At the closed end of a two-cell battery case this part joins one cell's plus to the other's minus and carries up to 1.6 A. From the middle of the case's floor, the cells' axes are 7.3 mm to either side and 7.6 mm up; one cell's pip and a soldered coil spring, 5 mm across, press on it with 6 N each, against a plastic wall. It slides down into two ABS slots, 1 mm deep, 6.4 mm high, 0.53 mm wide at the floor and 0.67 mm at the top, whose bottoms are 22.5 mm apart at the floor and widen by 0.6 degrees a side, and must stay there when the cells are out; the floor curves up with a 5.8 mm radius from 9.3 mm off the middle, and the lid is 15 mm up. The need is 60,000 a year.

A flat blank does the whole job, because the wall behind it takes the 12 N. It is stamped from 0.5 mm DC01 strip, which fits the slots. Its rounded foot enters them only 0.8 mm up, where they are 0.55 mm wide, so it has 0.05 mm to spare there and 0.17 mm at their top. Strip rolled to within 0.02 mm and 5 µm of nickel on each face take 0.03 mm of that. Steel conducts well enough over this distance: about 0.3 milliohm, or 0.5 mV at 1.6 A. A nickel finish keeps the contact clean and takes solder.

The plate is 22.4 mm wide and 12.5 mm high, so the pip and the whole spring land on it, and it ends below the lid. Its corners are rounded by 3 mm; square ones at the foot would stand on the curved floor.

To stay put it has a barb on each edge, between 3.4 and 5.4 mm up. The barbs slope outward on the way up, so they slide in easily and bite 0.045 mm into the plastic when pulled. Above them the edges step back by 0.45 mm, which leaves each barb a sharp upper corner.

The part in CadQuery (millimetres):

```python
"""Link plate. It joins the two cells in series. Drawn flat from the middle of the case's floor: X runs across the case, Y up, and Z toward the wall behind"""

from math import radians, tan
import cadquery as cq

DRAFT = 0.6
CONTACT_THICK = 0.5
CONTACT_SPAN = (0.7, 11.2)
CONTACT_HEIGHT = 12.5
CONTACT_CORNER = 3
KEEPER_PLAY = 0.05
BARB, BARB_Z, BARB_BITE = 0.3, (3.4, 5.4), 0.045  # a barb on each edge: how far the edge above it is set back from the edge below it, its heights, and its bite
SLOPE = tan(radians(DRAFT))


def contact_edge(y, way, top):
    """A contact's edge at y from foot to top, as corners. Its barb points along way, and bites into the slot's bottom."""
    tip, relief = y + way * (KEEPER_PLAY + SLOPE * BARB_Z[1] + BARB_BITE), y - way * BARB
    return [(y, 0), (y, BARB_Z[0]), (tip, BARB_Z[1]), (relief, BARB_Z[1]), (relief, top)]


LINK_OUTLINE = contact_edge(CONTACT_SPAN[1], 1, CONTACT_HEIGHT) + contact_edge(-CONTACT_SPAN[1], -1, CONTACT_HEIGHT)[::-1]

result = (
    cq.Workplane("XY")
    .polyline(LINK_OUTLINE)
    .close()
    .extrude(CONTACT_THICK)
    .edges("|Z")
    .edges("<Y or >Y")
    .fillet(CONTACT_CORNER)
)
```
